This is the fork between the pan and tilt drives of a drone's small nose camera. 300 a year.

Datum: where the two axes cross; x forward, y left, z up. The pan servo's horn is above. It is 11 x 5 x 1.6 mm, lies from z = 28.4 to 30, and takes an M2 screw from below with a head 4 across. The camera pod is 31 wide and hangs on the tilt axis. Tilting from 80 degrees up to straight down, it sweeps a radius of 22.1.

On the left, the tilt servo's horn, of the same size, stands out of the pod from y = 16.1 to 17.7 and takes an M2 screw from outside. On the right, the pod has a hole for a 3 mm pin.

The pod weighs 35 g and sees 4 g. Either servo can stall at 0.15 N m. Below the tilt axis, keep within 26 mm of the datum, as a dome surrounds it.

With 1.4 N of pod weight at 4 g, strength isn't the problem; fitting two servo horns and clearing the pod is. The pockets and the pan screw's seat face three ways, so I sinter it in PA12 and avoid a mould with slides.

The arms are 3.5 mm thick, 11.8 wide and 32.2 apart, which leaves 0.6 on each side of the pod. The bridge's underside is at z = 23, so the pod's 22.1 mm sweep passes with 0.9 to spare. The arms end in a round 5.9 below the tilt axis, well inside the dome's limit.

Each horn lies in a pocket 5.3 wide and 1.6 deep. The pocket's sides take the servo's torque, and the screw only holds the horn in. The left arm keeps 1.9 mm behind its pocket. An 11.4 mm neck rises from the bridge to the pan horn, and its screw head is sunk from below, out of the pod's way. The right arm has a 3.3 mm hole, where the pivot pin is glued once the pod is in place.

The model, in CadQuery:

```python
"""Gimbal yoke. About the crossing of the pan and tilt axes."""

import cadquery as cq

FIT = 0.3                                  # in the holes and pockets of sintered and laser-cut pieces
PAN_Z = 12
TILT_Z = -20
MICRO_HORN = (11, 5, 1.6)
MICRO_RISE = 2
POD_WIDTH = 31
YOKE_GAP, YOKE_THICK, YOKE_WIDTH, YOKE_Z = 0.6, 3.5, 12, 3
PIVOT_D = 3
YOKE_Y = POD_WIDTH / 2 + YOKE_GAP

long, wide, thick = MICRO_HORN
bridge, top, outer = YOKE_Z - TILT_Z, PAN_Z - MICRO_RISE - TILT_Z, YOKE_Y + YOKE_THICK

fork = (
    cq.Workplane("XY", origin=(0, 0, -YOKE_WIDTH))
    .box(YOKE_WIDTH, 2 * outer, bridge + 3 + YOKE_WIDTH, centered=(True, True, False))
    .edges("|X and >Z")
    .fillet(7)
)
opening = (
    cq.Workplane("XY", origin=(0, 0, bridge - 25))
    .box(2 * YOKE_WIDTH, 2 * YOKE_Y, 50)
    .edges("|X and >Z")
    .fillet(3.5)
)
side = (
    cq.Workplane("XZ")
    .center(0, 20)
    .slot2D(40 + YOKE_WIDTH - 0.2, YOKE_WIDTH - 0.2, 90)
    .extrude(30, both=True)
)
boss = (
    cq.Workplane("XY", origin=(0, 0, bridge + 1))
    .circle((YOKE_WIDTH - 0.6) / 2)
    .extrude(top - bridge - 1)
)

pan_horn = cq.Workplane("XY", origin=(0, 0, top - thick)).box(
    20, wide + FIT, thick + 1, centered=(True, True, False)
)
tilt_horn = cq.Workplane("XY", origin=(0, YOKE_Y - 1, -10)).box(
    wide + FIT, thick + 1, 10 + long / 2 + 0.5, centered=(True, False, False)
)

pan_axis = cq.Workplane("XY", origin=(0, 0, bridge - 1))
pan_hole = pan_axis.circle(2.3 / 2).extrude(top - bridge + 1)
pan_recess = pan_axis.circle(4.5 / 2).extrude(3)
tilt_hole = (
    cq.Workplane("XZ", origin=(0, outer + 1, 0))
    .circle(2.3 / 2)
    .extrude(YOKE_THICK + 1)
)
pivot_hole = (
    cq.Workplane("XZ", origin=(0, -YOKE_Y + 1, 0))
    .circle((PIVOT_D + FIT) / 2)
    .extrude(YOKE_THICK + 2)
)

result = (
    fork.cut(opening)
    .intersect(side)
    .union(boss)
    .cut(pan_horn)
    .cut(tilt_horn)
    .cut(pan_hole)
    .cut(pan_recess)
    .cut(tilt_hole)
    .cut(pivot_hole)
)
```
